A magnet in a thin cap, on the end of a stem, draws magnetic beads to the tip of a plastic sleeve. The stem is to be designed.

- Top: it screws into an M3 thread through an 8 mm aluminium frame, seats against the frame's underside and stays below its top face.
- The finished rod's tip is 60.5 mm below that underside.
- Cap: 21 mm long, 4 mm outside, with a bore 3.1 mm across and 20.5 deep. A 3 x 12 magnet fills the bottom of the bore. The stem must hold the cap.
- The rod slides into a sleeve with a 4.6 mm bore, without a step to catch on.
- Beads should gather at the tip, so the stem mustn't lead the magnet's field upward.
- A cleaning cloth may push the tip sideways with about 2 N.
- It is wiped with 70% ethanol and exposed to UV.
- 32 per machine, 9,600 a year.

Turned stainless 316 suits both the ethanol and the magnet: it is practically non-magnetic, where a magnetic steel would carry the field up the rod. It is passivated, with no coating to add thickness.

The body is 4 mm across, flush with the cap, and 60.5 - 21 = 39.5 mm long. Below it a spigot 3.06 mm across and 8 mm long enters the cap, which leaves 0.02 mm all round for glue. Magnet and spigot fill 20 of the 20.5 mm bore; the rest takes surplus glue.

The shank is 6 mm long, so it ends 2 mm below the frame's top. Its first millimetre is relieved to 2.3 mm, because a thread can't be cut right up to the shoulder, and the shoulder must seat fully for the rod to hang straight. That neck is the weakest section. With 2 N at the tip it sees 2 x 60.5 / (π x 2.3³ / 32) = 101 MPa, about half of 316's yield, even without the shoulder's help.

CAD program (OpenSCAD, mm):

```openscad
// Rod stem.

$fn = 96;

ROD_D = 4;
ROD_L = 60.5;
SHANK_L = 6;
SPIGOT_D = 3.06;
SPIGOT_L = 8;
RELIEF = [2.3, 1];  // diameter, length
CAP_L = 21;
SHANK_D = 3;  // M3
eps = 0.01;

union() {
    translate([0, 0, -(ROD_L - CAP_L)])
        cylinder(d = ROD_D, h = ROD_L - CAP_L);
    translate([0, 0, -(ROD_L - CAP_L + SPIGOT_L)])
        cylinder(d = SPIGOT_D, h = SPIGOT_L + eps);
    translate([0, 0, -eps])
        cylinder(d = RELIEF[0], h = RELIEF[1] + 2 * eps);
    translate([0, 0, RELIEF[1]])
        cylinder(d = SHANK_D, h = SHANK_L - RELIEF[1]);
}
```
